A welding robot's encoders keep their count from a lithium cell on a small board, mounted outside on the base's rear plate. We need the cover that shields it from dust and spatter. Dealers take it off to change the cell.

Measured from the midpoint between its two M3 threads, which are 98 mm apart on a level line:
- the board is 80 x 28 mm, centred 6 mm below;
- board, holder and cell need 25 mm free above the plate;
- a cable grommet 9 mm across sits 21 mm to one side and 15 mm above;
- a connector's edge runs 26.5 mm above, and the plate ends 26 mm below;
- screws with 8 mm washers sit 50 mm to each side, 20 mm below.

Yearly need: 120.

The cover is a plain box, 88 x 48 x 28 mm outside with 2 mm walls. Inside, 84 x 44 x 26 mm clears the board, the grommet and the 25 mm asked for. Outside it stays 2.5 mm from the connector and 2 mm from the plate's edge, and passes between the lower screw heads.

The M3 threads lie beyond the box, so two ears reach out to them, 10 mm wide and 4 mm thick. Both screws are then in plain sight, and nothing inside has to make room for them.

Printed PA12 needs no mould for 120 pieces and doesn't conduct beside a live cell. It is painted. The upright corners have a 4 mm radius and the outer rim 2 mm.

The model, in build123d:

```python
"""Cell cover."""

from types import SimpleNamespace as Sizes
from build123d import *

CLEAR = {2: 2.4, 3: 3.4, 4: 4.5, 5: 5.5, 6: 6.6, 8: 9, 12: 13.5}
CELL_COVER = Sizes(wide=88, high=48, z=-26, out=28, wall=2, ear=4, screws=[(-49, 0), (49, 0)])
CUT = Mode.SUBTRACT


def outline(points, plane=Plane.XY):
    """A polygon; a third number rounds that corner."""
    with BuildSketch() as sketch:
        Polygon(*[p[:2] for p in points], align=None)
        for p in points:
            if len(p) > 2:
                fillet(sketch.vertices().sort_by_distance((*p[:2], 0))[0], p[2])
    face = sketch.sketch.faces()[0]
    return plane * (face if face.normal_at().Z > 0 else -face)


def oblong(x0, x1, y0, y1, r=0, plane=Plane.XY):
    return outline([(x, y, r)[: 3 if r else 2] for x, y in ((x0, y0), (x1, y0), (x1, y1), (x0, y1))], plane)


def prism(face, length):
    return Solid.extrude(face, face.normal_at() * length)


def block(x0, x1, y0, y1, z0, z1, r=0):
    return prism(oblong(*sorted((x0, x1)), *sorted((y0, y1)), r, Plane.XY.offset(z0)), z1 - z0)


def rod(d, z0, z1, plane=Plane.XY):
    return Solid.make_cylinder(d / 2, abs(z1 - z0), plane.offset(min(z0, z1)))


def holes(plane, spots, d, depth):
    """Holes from the plane down into the part that is being built."""
    add([rod(d, -depth, 0, plane.shift_origin(plane.from_local_coords(spot))) for spot in spots], mode=CUT)


c = CELL_COVER
with BuildPart() as cover:
    add(block(-c.wide / 2, c.wide / 2, -c.high / 2, c.high / 2, 0, c.out, 4))
    fillet(cover.faces().sort_by(Axis.Z)[-1].edges(), 2)
    add(block(c.screws[0][0] - 5, c.screws[1][0] + 5, -5, 5, 0, c.ear, 4))
    add(block(c.wall - c.wide / 2, c.wide / 2 - c.wall, c.wall - c.high / 2, c.high / 2 - c.wall, 0, c.out - c.wall, 2), mode=CUT)
    holes(Plane.XY.offset(c.ear), c.screws, CLEAR[3], c.ear)

result = cover.part
```
